- Closes the screw hole in the back of a faucet body and hides the screw.
- Hole: Ø10.0 mm, square to the axis of a Ø37 mm upright barrel. Its flat floor, the datum, is 15.5 mm from that axis, so the hole is 3 mm deep on its centreline.
- On the floor stands a screw head, Ø8 mm and 1.5 mm high, which the plug must not press on.
- It is pushed in by thumb, stays in through cleaning, and comes out again for service.
- Splashed with water and bathroom cleaners.
- 60,000 a year.

The plug has to hold in a smooth hole and still come out, so it is moulded in TPE, which gives.

Its body is 10.08 mm across. A soft bead near the bottom measures 10.4 mm, and squeezing 0.2 mm all round is what holds it. A small chamfer below starts it in the hole.

The underside is hollow, 8.4 mm across and 1.7 mm deep, so it clears the screw head and rests on the floor round it. That leaves walls and top of 0.8 mm.

At 2.5 mm high it lies 0.5 mm below the barrel's surface on the centreline. At the left and right edges, where the barrel falls away, it stands about 0.1 mm proud, softened by a 0.3 mm radius.

CAD program (CadQuery, mm):

```python
"""Rear plug."""

import cadquery as cq

PRESS = 0.08  # oversize of a plastic piece that is pressed in
SCREW_BORE = 10
DRAFT = 1
REAR_PLUG_H = 2.5
PLUG_WALL = 0.8
BEAD_Z = 0.7
BEAD_PRESS = 0.4
d = SCREW_BORE
height = REAR_PLUG_H

bead = cq.Workplane(
    obj=cq.Solid.makeTorus((d + BEAD_PRESS) / 2 - 0.5, 0.5, cq.Vector(0, 0, BEAD_Z))
)

# hollow underneath
hollow = (
    cq.Workplane("XY")
    .circle(d / 2 - PLUG_WALL)
    .extrude(height - PLUG_WALL, taper=DRAFT)
)

cap = (
    cq.Workplane("XY")
    .circle((d + PRESS) / 2)
    .extrude(height)
    .faces("<Z")
    .edges()
    .chamfer(0.2)
    .faces(">Z")
    .edges()
    .fillet(0.3)
    .union(bead)
    .cut(hollow)
)

result = cap
```
